Design the skirt that closes the lower front end of a mobile robot and takes knocks from shoes and trolleys. With the datum on the floor under the body's middle and x negative toward the front, its skin must be flush with covers above: 530 mm to the front, 355 to each side, corners R40. A chassis plate inside reaches 528 and 353 mm, up to a height of 167 mm, where a sensor's field of view begins. The floor clearance is 28 mm. On each side the next panel starts on a 45° edge, x + z = -114 mm. Steel brackets will join it to the chassis. 100 robots a year are built, for dry workshops.

Only 2 mm lie between the chassis plate and the skin. A 1.5 mm sheet leaves 0.5 mm for assembly. I choose steel DC01: it stands knocks better than aluminium of that thickness, and steel brackets can be spot-welded to its back, so no screw shows.

One sheet wraps the end and both corners, so there is no seam where trolleys strike. It is laser-cut flat and its corners are rolled to 40 mm; no forming tool is needed.

The skirt is 139 mm high, from 28 to 167. Its side legs end on x + z = -116, parallel to the next panel. That gives a seam 2 mm wide along the floor, 1.4 mm measured square to it. The legs run back 386 mm from the front at the bottom and 247 at the top.

The part in build123d (millimetres):

```python
"""Front skirt."""

from build123d import *

LENGTH, WIDTH, CORNER = 1060, 710, 40
END, SIDE = LENGTH / 2, WIDTH / 2
CLEARANCE = 28
SKIRT_TOP = 167
SEAM = 1
PANEL_T = 1.5
SKIRT_SLANTS = (-115, 308)
CHARGE_Z = 95
CHARGE_WINDOW = (140, 50)
CUT = Mode.SUBTRACT


def outline(points, on=Plane.XY):
    """A sketch through (u, v) corners; a third number rounds that corner."""
    corners = [p[:2] for p in points]
    area = sum(a[0] * b[1] - b[0] * a[1] for a, b in zip(corners, corners[1:] + corners[:1]))
    with BuildSketch(on) as sketch:
        Polygon(*(corners if area > 0 else corners[::-1]), align=None)
        for u, v, radius in (p for p in points if len(p) == 3):
            fillet(sketch.vertices().sort_by_distance((u, v, 0))[0], radius)
    return sketch.sketch


def prism(points, low, high, on=Plane.XY, mode=Mode.ADD, taper=0):
    extrude(outline(points, on.offset(low)), high - low, dir=on.z_dir, taper=taper, mode=mode)


def blocks(length, width, low, high, spots=((0, 0),), on=Plane.XY, radius=0, mode=Mode.ADD):
    with BuildSketch(on.offset(low)) as sketch:
        with Locations(*spots):
            RectangleRounded(length, width, radius) if radius else Rectangle(length, width)
    extrude(sketch.sketch, high - low, dir=on.z_dir, mode=mode)


SIDE_VIEW = Plane.XZ
END_VIEW = Plane.YZ


def plan(inset, low, high, mode=Mode.ADD):
    """The body's outline, drawn in by inset."""
    blocks(LENGTH - 2 * inset, WIDTH - 2 * inset, low, high, radius=CORNER - inset, mode=mode)


def wrap(way, inset, t, leg):
    """A sheet round one end of the body; leg is the outline of its legs, seen from the side, from the lower free corner to the upper."""
    far = way * (END + 1)
    plan(inset, leg[0][1], leg[-1][1])
    plan(inset + t, leg[0][1], leg[-1][1], CUT)
    prism([(far, leg[0][1]), *leg, (far, leg[-1][1])], -SIDE - 1, SIDE + 1, SIDE_VIEW, Mode.INTERSECT)


def end_face(way):
    """Draws on an end in (y, z); depths run along +x."""
    return END_VIEW.offset(way * END)


def slant(total, z):
    return total - z, z


way = -1

total = SKIRT_SLANTS[way > 0] + way * SEAM
with BuildPart() as part:
    wrap(way, 0, PANEL_T, [slant(total, CLEARANCE), slant(total, SKIRT_TOP)])
    if way > 0:
        blocks(*CHARGE_WINDOW, -9, 9, [(0, CHARGE_Z)], end_face(way), 6, CUT)

result = part.part
```
